- Keeps air in where the rod leaves an air cylinder, and keeps dust out.
- The rod is hard chromed, 11.96 mm across. It slides at up to 750 mm/s and may turn.
- The seal sits in a bore of 18 mm diameter, 4.4 mm deep. Measured from the bore's outer end, the inner end wall is at 4.4 mm and has a 12.5 mm hole.
- A flat washer, 1 mm thick with a 14.2 mm bore, closes the outer end.
- Pressure comes from the inner end: 0.05 to 1.0 MPa, 1.5 MPa at proof.
- Friction must stay low, since the whole cylinder has only 35 N of pull at 0.05 MPa.
- Greased once, dry air, -10 to 70 °C.
- It is replaced by hand from the outside.
- Yearly need: 20,000, plus spares.

One ring does both jobs, so only one piece has to be changed. It is nitrile, compression moulded and tumbled to break off the flash.

The inner side is a U-cup, 4 mm long in the 4.4 mm seat. Its two lips face the pressure, which presses them harder as it rises. At low pressure they rely on their own preload: they are moulded to 11.4 and 18.6 mm, about 0.3 mm per side over rod and seat. That keeps friction small.

The heel is 12.3 mm inside and stays off the rod, leaving a pocket for grease between the lips.

A wiper lip, 1 mm long, reaches out through the washer. Its free bore is 11.6 mm, so its edge grips the rod and strips dust as the rod returns. At its root it is 13.9 mm across and clears the washer's 14.2 mm bore.

The part in build123d (millimetres):

```python
"""Rod seal."""

from build123d import *

RETAINER_T = 1
SEAL_SEAT_D = 18
ROD_SEAL_L = 4
ROD_SEAL_HEEL_L = 2.3
ROD_SEAL_HEEL_PLAY = 0.15  # a pocket of grease between the lips
ROD_SEAL_FLARE = 0.3  # each lip's preload
ROD_SEAL_LIP_T = 0.8
ROD_SEAL_ROOT_W = 0.4
WIPER_L = RETAINER_T  # it reaches out through the retainer
WIPER_BORE_D = 11.6  # its edge grips the rod
ROD_D = 12


def half_section(*corners):
    """The half section of a round piece about z, from its corners as (diameter, z)."""
    with BuildSketch(Plane.XZ) as section:
        with BuildLine():
            Polyline(*[(d / 2, z) for d, z in corners], close=True)
        make_face()
    return section.sketch


heel_in, heel_out = ROD_D + 2 * ROD_SEAL_HEEL_PLAY, SEAL_SEAT_D
lip_in, lip_out = ROD_D - 2 * ROD_SEAL_FLARE, SEAL_SEAT_D + 2 * ROD_SEAL_FLARE
middle = (ROD_D + SEAL_SEAT_D) / 2
with BuildPart() as seal:
    revolve(half_section((heel_in, 0), (heel_out, 0), (heel_out, ROD_SEAL_HEEL_L), (lip_out, ROD_SEAL_L),
                         (lip_in, ROD_SEAL_L), (heel_in, ROD_SEAL_HEEL_L)), Axis.Z)
    # The hollow between the lips faces the pressure
    revolve(half_section((middle - ROD_SEAL_ROOT_W, ROD_SEAL_HEEL_L), (middle + ROD_SEAL_ROOT_W, ROD_SEAL_HEEL_L),
                         (lip_out - 2 * ROD_SEAL_LIP_T, ROD_SEAL_L), (lip_in + 2 * ROD_SEAL_LIP_T, ROD_SEAL_L)), Axis.Z, mode=Mode.SUBTRACT)
    # The wiper lip faces outward, and strips the dust off the returning rod
    revolve(half_section((heel_in, 0), (WIPER_BORE_D, -WIPER_L), (WIPER_BORE_D + 2 * ROD_SEAL_LIP_T, -WIPER_L),
                         (heel_in + 2 * ROD_SEAL_LIP_T, 0)), Axis.Z)

result = seal.part
```
